This part ends a robot's forearm, carries the wrist head and houses both wrist motors.

Datum: the bend axis and the centre plane. The head has a hub of 148 mm diameter, 80 wide, a 128 mm wide nose, and a 96 mm tool flange from 151 to 180 mm out. It swings 135 degrees each way. One side takes a reducer: 74 mm pilot, 95 mm flange seated 48.5 mm out, twelve M3 on 84 mm. The other takes a 100 x 10 mm bearing, starting 46 mm out.

Motors, 60 mm square, lie across at 195 and 260 mm back. Their plates seat 68 mm out on opposite sides, by four M5 on 38 x 84 mm. Belt covers seat 84 mm out, by six M4 each. A plate with the motors' sockets seats 333 mm back, inside the tube's end, by four M4 on 70 mm. A 20 mm tool port on top, 218 mm back, takes a plug. The forearm tube ends at 338 mm: 100 mm spigot, eight M8 on 130 mm, 200 N m in full acceleration.

Dust, oil mist; 300 a year.

It rides at the end of the forearm, so weight counts: aluminium A356, sand cast round cores and milled from four sides. Walls are about 7 mm.

The cheeks stand 133 mm apart, 5 mm more than the nose, and the gap runs 152 mm back so that the head can fold. Two 128 mm hubs reach inward to 42 mm from the centre plane and leave 2 mm beside the head.

The reducer's pilot and the bearing's bore are cut in line. The reducer locates the head. The bearing's bore is therefore 0.03 mm large, so that the ring finds its own place and is then bonded.

Behind the gap lies the motor bay. With axes 65 mm apart, the motors pass each other with 5 mm between them. Ledges 9 mm thick take the plates' screws.

At the tube, 200 N m loads the worst M8 with 4 × 200 / (8 × 0.13) = 770 N.

The 6 mm mastering hole beside the bearing runs from under the belt cover into the open gap. Left open, it would let dust and oil mist reach the belts and motors. A bought 6 mm plug of nitrile rubber, which withstands oil, therefore closes it. It is put in from the cover's side, and drawn only for mastering. The hole lies 57 mm from the bend axis, so the plug's head is 8 mm at most: it then ends at 57 + 4 = 61 mm, where the cover's gasket begins.

The part in CadQuery (millimetres):

```python
"""Wrist fork."""

import math
import cadquery as cq

STOCK = 3  # on machined faces of castings
LEAD_IN = 0.5
BOND_GAP = 0.03  # a second bearing's outer ring slides in, finds its own place, and is held there by retaining compound that can be drawn
SMALL_DOWEL = (6, 16)
ZERO_D = 6  # each axis has a pair of reamed holes that a pin or a two-pin gauge enters at its mastering position
PITCH = {2: 0.4, 3: 0.5, 4: 0.7, 5: 0.8, 6: 1.0, 8: 1.25, 10: 1.5, 12: 1.75, 16: 2.0}
TAP_DRILL = {3: 2.5, 4: 3.3, 5: 4.2, 6: 5.0, 8: 6.8, 10: 8.5, 12: 10.2, 16: 14}

WRIST_MOTOR_FRAME = 60  # the bend's motor; the tool flange's has the same frame
BEND_SW_FLANGE, BEND_SW_FLANGE_T, BEND_SW_PCD, BEND_SW_SCREW, BEND_SW_BODY, BEND_SW_OUT = 95, 8, 84, 3, 74, 19  # size 20
SW_SCREWS = 12
SW_PILOT = 2.5
BEND_BEARING = (80, 100, 10)
TUBE_SPIGOT = 100
TUBE_SPIGOT_H = 4
TUBE_PCD = 130
TUBE_SCREWS = 8
FORK_R, FORK_SPAN, FORK_HALF, FORK_END, FORK_COLLAR_D = 78, 255, 84, 338, 152
FORK_GAP, FORK_GAP_X, FORK_HUB_Y, FORK_HUB_D, FORK_WALL = 66.5, 152, 42, 128, 7
CHEEK_POCKET, CHEEK_WALL = (64, 146, 58), 7
BAY_X, BAY_R, BAY_Y, LEDGE_Y0 = 159, 61, 68, 59
FORK_PAD, FORK_PAD_X, FORK_PAD_Z, FORK_PORT_D = (60, 50), 218, 86, 20
FORK_MOUTH = 60
JUNCTION_PCD = 70
BEND_MOTOR_X, FLANGE_MOTOR_X = 195, 260
SLIDE_SCREWS = (38, 84)
SLIDE_TRAVEL = 4
OVAL_SCREW_R = 68
BODY_HALF = 40
TRUNNION_Y = (34, 46, 62, 75.5)
BEND_ZERO_R = 57
PX = (1, 0, 0)
PY = (0, 1, 0)
NY = (0, -1, 0)
PZ = (0, 0, 1)


def at(x, y, z, way=PZ):
    """A workplane whose z points that way; its x is the link's x, or the link's z on a face that looks along x."""
    return cq.Workplane(cq.Plane((x, y, z), PZ if way[0] else PX, way))


def cheek(y):
    """A workplane on the wrist axis that looks outward."""
    return at(0, y, 0, PY if y > 0 else NY)


def polar(r, angle):
    return r * math.cos(math.radians(angle)), r * math.sin(math.radians(angle))


def circle_of(pcd, count, start=0.0):
    return [polar(pcd / 2, start + 360 * k / count) for k in range(count)]


def oblong(x0, x1, y0, y1, r=0):
    return [(x0, y0, r), (x1, y0, r), (x1, y1, r), (x0, y1, r)]


def stadium(x0, x1, r):
    return oblong(x0 - r, x1 + r, -r, r, r - 0.01)


def outline(place, corners):
    """A closed wire from corners (u, v) or (u, v, radius)."""
    wire = None
    for a, b, c in zip(corners[-1:] + corners, corners, corners[1:] + corners[:1]):
        corner = cq.Vector(*b[:2])
        u = (corner - cq.Vector(*a[:2])).normalized()
        v = (cq.Vector(*c[:2]) - corner).normalized()
        r = b[2] if len(b) > 2 else 0
        half = u.getAngle(v) / 2
        start = corner - u * (r * math.tan(half))
        wire = wire.lineTo(start.x, start.y) if wire else place.moveTo(start.x, start.y)
        if r:
            middle = corner + (v - u).normalized() * (r / math.cos(half) - r)
            end = corner + v * (r * math.tan(half))
            wire = wire.threePointArc((middle.x, middle.y), (end.x, end.y))
    return wire.close()


def post(place, d, height):
    return place.circle(d / 2).extrude(height)


def fitted(place, d, height):
    """A bore for a fit, with a lead-in at its mouth."""
    lead_in = (
        place.workplane(offset=height - LEAD_IN).circle(d / 2)
        .workplane(offset=LEAD_IN).circle(d / 2 + LEAD_IN)
        .loft(ruled=True)
    )
    return post(place, d, height).union(lead_in)


def tapped(place, points, size, depth, through=False):
    holes = place.pushPoints(points).circle(size / 2).extrude(-depth)
    if not through:
        holes = holes.pushPoints(points).circle(TAP_DRILL[size] / 2).extrude(-depth - 3 * PITCH[size])
    return holes


BEND_OUT_Y = SW_PILOT - BODY_HALF
BEND_WEB_Y = BEND_OUT_Y - BEND_SW_OUT + BEND_SW_FLANGE_T
FORK_BACK = at(FORK_END, 0, 0, PX)
JUNCTION_FACE = at(FORK_END - TUBE_SPIGOT_H - 1, 0, 0, PX)
OVAL_SCREWS = [
    (-OVAL_SCREW_R, 0),
    (FORK_SPAN / 2, OVAL_SCREW_R),
    (FORK_SPAN / 2, -OVAL_SCREW_R),
    *((FORK_SPAN + polar(OVAL_SCREW_R, a)[0], polar(OVAL_SCREW_R, a)[1]) for a in (-50, 0, 50)),
]
SLIDES = [(-1, BEND_MOTOR_X), (1, FLANGE_MOTOR_X)]
BAY = [(BAY_X, -BAY_R, 8), (FORK_SPAN + BAY_R, -BAY_R, BAY_R - 0.01), (FORK_SPAN + BAY_R, BAY_R, BAY_R - 0.01), (BAY_X, BAY_R, 8)]

# One half of the body, with a draft of 1 degree
r = FORK_R + 0.5
fork = outline(at(0, 0, 0, PY), stadium(0, FORK_SPAN, r)).workplane(offset=FORK_HALF)
fork = outline(fork, stadium(0, FORK_SPAN, r - FORK_HALF * math.tan(math.radians(1)))).loft(ruled=True)

# Its half of the tool port's pad, with a fillet around the foot
w, h = FORK_PAD
pad = [(0, FORK_R - 6), (h / 2, FORK_R - 6), (h / 2, FORK_PAD_Z - 0.6, 2), (0, FORK_PAD_Z)]
plan = [(-w / 2, 0), (w / 2, 0), (w / 2 - 1, h / 2, 8), (1 - w / 2, h / 2, 8)]
boss = outline(cq.Workplane("YZ", origin=(FORK_PAD_X - w / 2, 0, 0)), pad).extrude(w)
boss = boss.intersect(outline(at(FORK_PAD_X, 0, 0), plan).extrude(FORK_PAD_Z))
foot = cq.selectors.BoxSelector(
    (FORK_PAD_X - w / 2 - 3, -3, FORK_R - 2),
    (FORK_PAD_X + w / 2 + 3, h / 2 + 3, FORK_R + 2),
    boundingbox=True,
)
fork = fork.union(boss).edges(foot).fillet(5)

# The other half, and the collar
fork = fork.union(fork.mirror("XZ"))
fork = fork.union(post(at(FORK_SPAN, 0, 0, PX), FORK_COLLAR_D, FORK_END - FORK_SPAN))

# The cored gap between the cheeks, around their hubs
gap = outline(at(0, 0, -FORK_R - 10), oblong(-FORK_R - 20, FORK_GAP_X, -FORK_GAP, FORK_GAP, 6)).extrude(2 * FORK_R + 20)
for s in (-1, 1):
    gap = gap.cut(post(cheek(s * FORK_HUB_Y), FORK_HUB_D, FORK_HALF))
fork = fork.cut(gap)

# The mouth toward the tube, and the motor ledges
fork = fork.cut(post(at(FORK_END - 40, 0, 0, PX), FORK_MOUTH, 40 + STOCK))
for s in (-1, 1):
    fork = fork.cut(outline(cheek(s * BAY_Y), BAY).extrude(FORK_HALF - BAY_Y))

# The motor bay with its windows
r = FORK_R - FORK_WALL - 1
bay = [(BAY_X + 1, -r, 10), (FORK_SPAN + 57, -r, 58), (FORK_SPAN + 57, r, 58), (BAY_X + 1, r, 10)]
fork = fork.cut(outline(at(0, LEDGE_Y0, 0, NY), bay).extrude(2 * LEDGE_Y0))
half = WRIST_MOTOR_FRAME / 2 + SLIDE_TRAVEL
window = oblong(BEND_MOTOR_X - half + 1, FLANGE_MOTOR_X + half, -half, half, 4)
fork = fork.cut(outline(at(0, BAY_Y + 5, 0, NY), window).extrude(2 * BAY_Y + 10))
for s, x in SLIDES:  # room for the leads' plugs to pass
    fork = fork.cut(outline(cheek(s * (LEDGE_Y0 - 1)), oblong(x - 12, x + 12, -52, 52, 4)).extrude(BAY_Y - LEDGE_Y0 + 6))

# Cheek pockets and cover screws
x0, x1, z1 = CHEEK_POCKET
for s in (-1, 1):
    fork = fork.cut(outline(cheek(s * (FORK_GAP + CHEEK_WALL)), oblong(x0, x1, -z1, z1, 12)).extrude(FORK_HALF - FORK_GAP - CHEEK_WALL))
    fork = fork.cut(tapped(cheek(s * FORK_HALF), OVAL_SCREWS, 4, 12))

# Slide screws
for s, x in SLIDES:
    a, b = SLIDE_SCREWS
    corners = [(x + i * a / 2, j * b / 2) for i in (-1, 1) for j in (-1, 1)]
    fork = fork.cut(tapped(cheek(s * BAY_Y), corners, 5, BAY_Y - LEDGE_Y0, through=True))

# Reducer pocket, pilot and screws
fork = fork.cut(post(cheek(BEND_WEB_Y), BEND_SW_FLANGE + 3, FORK_HALF + BEND_WEB_Y))
fork = fork.cut(fitted(cheek(1 - FORK_HUB_Y), BEND_SW_BODY, 1 - FORK_HUB_Y - BEND_WEB_Y))
fork = fork.cut(tapped(cheek(BEND_WEB_Y), circle_of(BEND_SW_PCD, SW_SCREWS), BEND_SW_SCREW, -BEND_WEB_Y - FORK_HUB_Y, through=True))

# Bearing seat
fork = fork.cut(post(cheek(FORK_HUB_Y - 1), BEND_BEARING[1] - 2 * STOCK, FORK_HALF - FORK_HUB_Y + 1))
fork = fork.cut(fitted(cheek(TRUNNION_Y[1] - 0.5), BEND_BEARING[1] + BOND_GAP, FORK_HALF - TRUNNION_Y[1] + 0.5))  # its shoulder stays clear of the bearing: the reducer locates the wrist

# Zero hole
fork = fork.cut(post(cheek(FORK_HALF).center(0, -BEND_ZERO_R), ZERO_D, FORK_HUB_Y - FORK_HALF))  # under the cover on the bearing's side; a bought rubber plug closes it, and is drawn only for mastering

# Tube pilot, tube screws, dowel hole and junction screws
fork = fork.cut(fitted(JUNCTION_FACE, TUBE_SPIGOT, TUBE_SPIGOT_H + 1))
fork = fork.cut(tapped(FORK_BACK, circle_of(TUBE_PCD, TUBE_SCREWS, 22.5), 8, 17))
fork = fork.cut(post(FORK_BACK.center(-TUBE_PCD / 2, 0), SMALL_DOWEL[0], -SMALL_DOWEL[1] / 2 - 1))  # reamed blind for half of a dowel, so that it lies shut in between its two pieces
fork = fork.cut(tapped(JUNCTION_FACE, circle_of(JUNCTION_PCD, 4, 45), 4, 9))

# Port face and tool port
port = at(FORK_PAD_X, 0, FORK_PAD_Z - 2)
fork = fork.cut(post(port, FORK_PORT_D + 10, 3))
fork = fork.cut(post(port, FORK_PORT_D, FORK_R - FORK_WALL - 1 - (FORK_PAD_Z - 2)))

result = fork
```
